Two crossed plier levers, each 4.3 mm thick, turn on this pivot, which must also let the upper one slide between two settings at a single angle and trap it at all others. Taken from the upper lever's outer face, the first 4.3 mm is a slot of two 7.2 mm lobes with a 5.5 mm waist, chamfered to 7.7 mm across; the next lever has a 7.2 mm hole with flats 5.4 mm apart, which must stop the pivot turning, and behind it goes an M5 × 0.8 all-metal lock nut 6.2 mm high, left with 0.1 mm of total play and run up later as the faces wear. Cutting wire puts up to 2.2 kN across the joint, in damp and oil; 50,000 a year are wanted, and the whole stack may be 22 mm thick.

One shoulder does both jobs: 7.1 mm round to turn in a lobe, with flats 5.3 mm apart to pass the waist and sit in the keyed hole. At the joint plane it has 33.8 mm², so 2.2 kN gives 65 MPa in shear.

The shoulder stops at 8.2 mm, short of the 8.6 mm of steel, so the nut can run up 0.2 mm from its first setting. It still keys 3.8 mm of the lower lever. A 3.9 mm undercut behind it lets the nut run right up. The bolt is 16 mm long under the head and stands 1.1 mm out of the nut.

Because the flats hold it, the head needs no drive and can be a low dome, 12.2 mm across and 2.4 mm high, that bears beyond the chamfered lobe. Overall it is 18.4 mm long.

At this volume it is cold headed from 23MnB4 wire with its flats, thread rolled, treated to class 10.9 and nickel plated against damp.

The part in CadQuery (millimetres):

```python
"""Pivot bolt. The head bears on z = 0."""

import math

import cadquery as cq

half_t = 4.3  # at the joint; the jaw is twice as thick
lobe_d = 7.2
key_af = 5.4  # flats of the keyed hole
play = 0.05  # between the halves, and again under the head; set with the lock nut, which also takes up wear
stack = 2 * (half_t + play)
head_d, rim_h, crown_h = 12.2, 1.7, 0.7
fit = 0.1  # of the shoulder in the lobes and in the keyed hole
shoulder_d, shoulder_af = lobe_d - fit, key_af - fit
shoulder_l, shoulder_cone = 8.2, 0.3  # ends just short of the nut
thread_d = 5
bolt_l = 16
point = 0.5
undercut_d, undercut_l = 3.9, 1.2  # lets the nut run up to the shoulder
thread_z = -shoulder_l - shoulder_cone - undercut_l
edge_r = 0.2

r, neck, root = thread_d / 2, undercut_d / 2, -shoulder_l - shoulder_cone
crown_r = ((head_d / 2) ** 2 + crown_h**2) / (2 * crown_h)
crown_mid = (head_d / 4, rim_h + crown_h - crown_r + math.sqrt(crown_r**2 - (head_d / 4) ** 2))

bolt = (
    cq.Workplane("XZ")
    .moveTo(0, rim_h + crown_h)
    .threePointArc(crown_mid, (head_d / 2, rim_h))
    .lineTo(head_d / 2, 0)
    .lineTo(shoulder_d / 2, 0)
    .lineTo(shoulder_d / 2, -shoulder_l)
    .lineTo(r, root)
    .lineTo(neck, root)
    .lineTo(neck, thread_z)
    .lineTo(r, thread_z)
    .lineTo(r, point - bolt_l)
    .lineTo(r - point, -bolt_l)
    .lineTo(0, -bolt_l)
    .close()
    .revolve(360, (0, 0, 0), (0, 1, 0))
)
# both ends of the undercut, the smallest circles on the bolt
bolt = bolt.edges(cq.selectors.RadiusNthSelector(0)).fillet(undercut_l / 3)
# the rim of the head and the corner under it
bolt = bolt.edges().filter(lambda e: e.IsClosed() and e.Center().z > -edge_r).fillet(edge_r)

flats = (
    cq.Workplane("XY")
    .rarray(1, shoulder_af + head_d, 1, 2)
    .rect(head_d, head_d)
    .extrude(-stack)
)

result = bolt.cut(flats)
```
